The last stage of a robot's rotation drive: a rope pulls this part, and it turns the hollow shaft it sits on. Heights run from its lower end; angles share one zero.

- Shaft: 31.97 mm, with a flat 1 mm deep at height 4.5, at 0 degrees. Torque 11 N m at peak.
- Rope: 1.25 mm thick, running on a 111 mm diameter and wandering between heights 9.7 and 31.2. It pulls up to 216 N. It comes crossed from a 15 mm capstan, 73 mm from the shaft between axes, at 180 degrees. The drum turns from -205 to 95 degrees.
- One rope end has an M3 terminal, 5.5 mm across flats and 31 mm long, drawn up by an M3x45 screw reached from outside. The other has a 4.8 mm ball. Each end bears on a 6 mm thimble in a 6.2 mm spring, 10 mm long.
- A carrier plate bolts on at height 32: four M4 at 38 mm radius from 25 degrees, and a 3 mm dowel at -20.
- Below, at height 8.8: two 5 mm stop pins at 46 mm radius, 112.5 and 157.5 degrees, and a flag on two M3 screws, at 33 and 39.5 mm radius, -66 degrees.
- 300 yearly.

The rope's path fixes the track: 21.6 mm wide between two lips 1 mm high, which just holds the full wander.

The drum is turned from 6061, with bore and track in one chucking, so the rope's tension doesn't vary as it turns. A 50 mm hub below takes two M4 set screws at right angles, one on the shaft's flat and one on its round.

Each rope end leaves the track round a ramp of 8 mm radius into a slot milled in a face, one from each side. The terminal lies in a 5.6 mm slot that keeps its hexagon from turning. A 3 mm bridge, with a 3.2 mm hole for the screw, takes the pull through the thimble. The screw's slot runs on toward the rim, so the rope is tensioned with the drum in place. The ball, thimble and spring drop into an open pocket in the upper face, which the carrier plate then shuts.

CAD program (CadQuery, mm):

```python
"""Rotation drum."""

from math import acos, ceil, cos, degrees, radians, sin, sqrt
import cadquery as cq


def polar(r, angle, about=(0, 0)):
    return (about[0] + r * cos(radians(angle)), about[1] + r * sin(radians(angle)))


def circle_of(r, count, first=0):
    return [polar(r, first + k * 360 / count) for k in range(count)]


HEADING = -20  # of the carrier plate about the shaft
PITCH = {2.5: 0.45, 3: 0.5, 4: 0.7, 5: 0.8}
TIGHT = 0.02
DOWEL_D, DOWEL_L = 3, 10
DOWEL_FREE = DOWEL_D + TIGHT
DOWEL_DEPTH = DOWEL_L / 2 + 1
HUB_D, HUB_SEAT_D = 50, 32
DRUM_HUB_Z = 103.5
DRUM_SCREW_Z = 108
HUB_SCREW_ANGLES = (0, 90)
CAPSTAN_AT, CAPSTAN_D = (-73, 0), 15
ROPE_D = 1.25
DRUM_Z, CARRIER_Z, DRUM_D, DRUM_LIP, LIP_W = 112.3, 135.5, 111, 1, 0.8
EDGE = 0.3
TRACK_HOLE, TRACK_HOLE_Z, TRACK_HOLE_ANGLE = (2, 3), 130.5, 117
ROPE_SINK, RAMP_R, RAMP_RUN_IN = 3.2, 8, 14  # the rope's depth under the face
ROPE_ANGLE, ROPE_WRAPS, ROPE_BEND = 180, (232, 302), 60
ROPE_SPRING_L = 10
THIMBLE_L, THIMBLE_BORE, THIMBLE_EDGE = ROPE_SPRING_L + 2, 3.1, 0.15
ROPE_SLOT, THROAT, TERMINAL_SLOT, SCREW_SLOT, SPRING_POCKET = (3.2, 4.1), (2, 4.1), (5.6, 6.5), (6.4, 6.4), (10, 6.5)
RAMP_OUT = 5
BRIDGE, BRIDGE_HOLE_D, SPRING_SEAT_L, SCREW_SLOT_END = (52, 55), 3.2, 8, 92
BALL_D, BALL_LIFT, BALL_POCKET_AT = 4.8, 6, 20.5
BALL_AT = round(THIMBLE_L + sqrt((BALL_D / 2) ** 2 - (THIMBLE_BORE / 2 + THIMBLE_EDGE) ** 2), 1)
BALL_POCKET_L = ceil(BALL_AT + BALL_D / 2 + BALL_LIFT - 0.5)
STOP_D, STOP_R, DRUM_STOP_ANGLES, STOP_SHANK = 5, 46, (112.5, 157.5), 9
STOP_TIGHT = STOP_D - TIGHT
FLAG_HOLES = (4.5, 11)
ROTATION_FLAG = (28.5, -66)


def level(z, points):
    """Places on a level face."""
    return cq.Workplane("XY", origin=(0, 0, z)).pushPoints(points)


def radial(r, z, angle):
    """A workplane that looks outward."""
    return cq.Workplane(cq.Plane((*polar(r, angle), z), (0, 0, 1), (*polar(1, angle), 0)))


def tap(body, places, d, depth, way):
    """Threaded holes and their longer core holes, upward (way 1) or downward (way -1)."""
    core = round(d - PITCH[d], 2)
    body = body.cut(places.circle(d / 2).extrude(way * depth))
    return body.cut(places.circle(core / 2).extrude(way * (depth + 3 * PITCH[d])))


def rope_lean():
    """Half the angle between the two places where the crossed rope leaves its drum."""
    return degrees(acos((DRUM_D + CAPSTAN_D + 2 * ROPE_D) / 2 / -CAPSTAN_AT[0]))


def rope_face(z, angle, up):
    """The drum's face at a rope's end. The rope leaves the track on +x, running clockwise."""
    return cq.Workplane(cq.Plane((0, 0, z), (*polar(1, angle), 0), (0, 0, up)))


RAMP_CENTRE = (DRUM_D / 2 - RAMP_R - 0.05, 0)


def rope_chord(plane):
    """On that face: the end of the ramp, with x along the rope."""
    end = polar(RAMP_R + ROPE_D / 2, -ROPE_BEND, RAMP_CENTRE)
    return plane.transformed(rotate=(0, 0, -ROPE_BEND - 90), offset=(*end, 0))


def ramp(plane):
    width, depth = ROPE_SLOT
    inner, outer = RAMP_R, RAMP_R + width
    return (
        plane.moveTo(RAMP_CENTRE[0] + outer, RAMP_RUN_IN)
        .lineTo(RAMP_CENTRE[0] + outer, 0)
        .threePointArc(polar(outer, -ROPE_BEND / 2, RAMP_CENTRE), polar(outer, -ROPE_BEND, RAMP_CENTRE))
        .polarLine(RAMP_OUT, -ROPE_BEND - 90)
        .tangentArcPoint(polar(width, 180 - ROPE_BEND), relative=True)
        .polarLine(RAMP_OUT, 90 - ROPE_BEND)
        .threePointArc(polar(inner, -ROPE_BEND / 2, RAMP_CENTRE), polar(inner, 0, RAMP_CENTRE))
        .lineTo(RAMP_CENTRE[0] + inner, RAMP_RUN_IN)
        .tangentArcPoint((width, 0), relative=True)
        .close()
        .extrude(-depth)
    )


def rope_slot(chord, start, end, size):
    """A slot along the rope, from centre to centre of its round ends."""
    width, depth = size
    return chord.pushPoints([((start + end) / 2, 0)]).slot2D(end - start + width, width).extrude(-depth)


def spring_pocket(chord, start, length):
    width, depth = SPRING_POCKET
    return chord.pushPoints([(start + length / 2, 0)]).rect(length, width).extrude(-depth).edges("|Z").fillet(2.1)


DRUM_STOPS = [polar(STOP_R, a) for a in DRUM_STOP_ANGLES]
FLAG_SCREWS = [polar(ROTATION_FLAG[0] + x, ROTATION_FLAG[1]) for x in FLAG_HOLES]
CARRIER_SCREWS, CARRIER_DOWEL = circle_of(38, 4, 45 + HEADING), polar(38, HEADING)

face, back = DRUM_Z - DRUM_HUB_Z, CARRIER_Z - DRUM_HUB_Z
hub_r, seat_r, track_r = HUB_D / 2, HUB_SEAT_D / 2, DRUM_D / 2
lip_r = track_r + DRUM_LIP

drum = (
    cq.Workplane("XZ")
    .polyline([
        (seat_r + EDGE, 0),
        (hub_r - EDGE, 0),
        (hub_r, EDGE),
        (hub_r, face),
        (lip_r - EDGE, face),
        (lip_r, face + EDGE),
        (lip_r, face + LIP_W),
        (track_r, face + LIP_W),
        (track_r, back - LIP_W),
        (lip_r, back - LIP_W),
        (lip_r, back - EDGE),
        (lip_r - EDGE, back),
        (seat_r + EDGE, back),
        (seat_r, back - EDGE),
        (seat_r, EDGE),
    ])
    .close()
    .revolve(360, (0, 0, 0), (0, 1, 0))
)

for angle in HUB_SCREW_ANGLES:
    drum = drum.cut(radial(hub_r, DRUM_SCREW_Z - DRUM_HUB_Z, angle).circle(4 / 2).extrude(10 - hub_r))
drum = drum.cut(level(face, DRUM_STOPS).circle(STOP_TIGHT / 2).extrude(STOP_SHANK + 1))
drum = tap(drum, level(face, FLAG_SCREWS), 3, 8.5, 1)
drum = tap(drum, level(back, CARRIER_SCREWS), 4, 8.5, -1)
drum = drum.cut(level(back, [CARRIER_DOWEL]).circle(DOWEL_FREE / 2).extrude(-DOWEL_DEPTH))

# The lower end of the rope: ramp, slots, spring's pocket and the screw's hole
lower = rope_face(face, ROPE_ANGLE + rope_lean() + ROPE_WRAPS[0], -1)
chord = rope_chord(lower)
drum = (
    drum.cut(ramp(lower))
    .cut(rope_slot(chord, TERMINAL_SLOT[0] / 2, BRIDGE[0] - TERMINAL_SLOT[0] / 2, TERMINAL_SLOT))
    .cut(rope_slot(chord, BRIDGE[1] + SPRING_SEAT_L - 2, SCREW_SLOT_END, SCREW_SLOT))
    .cut(spring_pocket(chord, BRIDGE[1], SPRING_SEAT_L))
    .cut(
        chord.transformed(rotate=(0, 90, 0), offset=(BRIDGE[1], 0, -ROPE_SINK))
        .circle(BRIDGE_HOLE_D / 2)
        .extrude(-(BRIDGE[1] - BRIDGE[0] + 1))
    )
)

# The upper end: ramp, throat and the pocket for ball and spring
upper = rope_face(back, ROPE_ANGLE - rope_lean() - ROPE_WRAPS[1], 1)
chord = rope_chord(upper)
drum = (
    drum.cut(ramp(upper))
    .cut(rope_slot(chord, RAMP_OUT, BALL_POCKET_AT + 2, THROAT))
    .cut(spring_pocket(chord, BALL_POCKET_AT, BALL_POCKET_L))
)

track_hole = radial(track_r, TRACK_HOLE_Z - DRUM_HUB_Z, TRACK_HOLE_ANGLE)
drum = drum.cut(track_hole.circle(TRACK_HOLE[0] / 2).extrude(-TRACK_HOLE[1]))

result = drum
```
